A robot's bracket is screwed to this disc, and the disc is driven by a servo's shaft. All heights are from the shaft's end face, positive outward.

The shaft has the standard 25-tooth spline, 5.9 mm over the crests and 5.4 mm at the roots, 3.7 mm long, with a 0.5 mm chamfer. A 3 × 8 mm self-tapping screw with a 7 mm head, 1.6 mm high, goes into its centre. The fixed housing comes up to −3.8 mm near the shaft.

The bracket lies flat at +3.0 mm, held by four 2 mm self-tapping screws on a 14 mm circle. Nothing may stand above that plane. Stall torque is 0.65 N·m in both directions, and the user must be able to fit it at any tooth. Make 30,000 a year, for indoor use.

Torque passes through small serrations, so the horn is PA6-GF30, moulded with the spline in it. About 2.4 mm of full engagement gives 230 N/(25 × 0.25 × 2.4) = 15 MPa on the flanks. The fit has 0.02 mm of radial play and a cone at its mouth, to find the teeth by hand.

The hub reaches to −3.5 mm, 0.3 mm clear of the housing. Its 9.6 mm diameter leaves 1.8 mm round the spline. The screw's head sinks into a recess 1.6 mm deep, flush with the bracket's plane, and clamps a 1.4 mm web onto the shaft's end.

The disc is 18 mm across at the bracket, to surround the 14 mm circle. A solid one would be thick and sink in cooling. It is a cup instead, with a 1.5 mm face, a 1.2 mm skirt and four spokes 3.6 mm wide. The spokes give the bracket's screws about 4 mm of thread. The mould parts at the flared edge.

The model, in CadQuery:

```python
"""Drive horn, drawn upside down: z = 0 is the bracket's plane and z runs toward the servo, so the shaft's end face is at z = 3."""

import math
import cadquery as cq

DRAFT = 0.5
SLOPE = math.tan(math.radians(DRAFT))
WALL = 1.5
THIN_WALL = 1.2
INSIDE_R = 0.4
FLOOR = WALL
LEAD_IN = 0.3
HOLE_D = 1.8  # pilot for the bracket's 2 mm self-tapping screws
SPLINE_TEETH, SPLINE_D, SPLINE_ROOT_D = 25, 5.9, 5.4  # standard 25T servo spline
HORN_D, HORN_FLARE, HORN_HUB_D, HORN_RECESS_D = 18, 0.6, 9.6, 7.4
HORN_PCD, HORN_SPOKE, HORN_BOSS_DROP = 14, 3.6, 0.2
HORN_HOLES = [(HORN_PCD / 2 * x, HORN_PCD / 2 * y) for x, y in ((1, 0), (0, 1), (-1, 0), (0, -1))]  # for the U-bracket
DRIVE_RIM, DRIVE_HUB, DRIVE_RECESS, DRIVE_WEB = 4.4, 6.5, 1.6, 1.4
SPLINE_SCREW = (3, 8, 7, 1.6)


def polar(radius, angle):
    return radius * math.cos(angle), radius * math.sin(angle)


def serration(z, play=0):
    """The spline's ridges and grooves, both rounded."""
    step = 2 * math.pi / SPLINE_TEETH
    crest, root = SPLINE_D / 2 + play, SPLINE_ROOT_D / 2 + play
    flank, ridge = root + 0.42 * (crest - root), 0.29
    plan = cq.Workplane("XY", origin=(0, 0, z)).moveTo(*polar(flank, -ridge * step))
    for k in range(SPLINE_TEETH):
        plan = plan.threePointArc(polar(crest, k * step), polar(flank, (k + ridge) * step))
        plan = plan.threePointArc(polar(root, (k + 0.5) * step), polar(flank, (k + 1 - ridge) * step))
    return plan.close()


def cored(places, diameter, narrow):
    """Cutters for holes with draft, of that diameter at the height narrow and widening down to z = 0."""
    r = diameter / 2
    cutter = cq.Solid.makeCone(r + SLOPE * narrow, r, narrow)
    return cq.Workplane("XY").pushPoints(places).eachpoint(lambda place: cutter.moved(place))


def horn(rim, hub, recess):
    """Cupped disc with four bracket holes; z = 0 is the face that takes the bracket."""
    edge = HORN_D / 2
    disc = (
        cq.Workplane("XZ")
        .polyline([
            (0, 0), (edge - LEAD_IN, 0), (edge, LEAD_IN), (edge + 0.1, rim - 0.9), (edge + HORN_FLARE, rim - 0.4), (edge + HORN_FLARE, rim),
            (edge - THIN_WALL + 0.1, rim), (edge - THIN_WALL, FLOOR), (HORN_HUB_D / 2 + 0.1, FLOOR),
            (HORN_HUB_D / 2, hub), (0, hub),
        ])
        .close()
        .revolve(360, (0, 0, 0), (0, 1, 0))
        # both circles around the cup's floor
        .edges(cq.selectors.BoxSelector((-1, -1, FLOOR - 0.1), (1, 1, FLOOR + 0.1)))
        .fillet(INSIDE_R)
    )
    for size in ((HORN_D - THIN_WALL, HORN_SPOKE), (HORN_SPOKE, HORN_D - THIN_WALL)):
        spoke = cq.Workplane("XY", origin=(0, 0, FLOOR)).rect(*size).extrude(rim - HORN_BOSS_DROP - FLOOR, taper=DRAFT)
        disc = disc.union(spoke)
    return disc.cut(cored(HORN_HOLES, HOLE_D - 0.1, rim)).cut(cored([(0, 0)], HORN_RECESS_D, recess))


floor = DRIVE_RECESS + DRIVE_WEB
lead_in = cq.Solid.makeCone(SPLINE_ROOT_D / 2 - 0.1, SPLINE_D / 2 + 0.25, 0.6, pnt=cq.Vector(0, 0, DRIVE_HUB - 0.6))
drive = (
    horn(DRIVE_RIM, DRIVE_HUB, DRIVE_RECESS)
    .cut(serration(floor, 0.02).extrude(DRIVE_HUB - floor))
    .cut(cq.Workplane(obj=lead_in))
    .cut(cored([(0, 0)], SPLINE_SCREW[0] + 0.2, floor))
)

result = drive
```
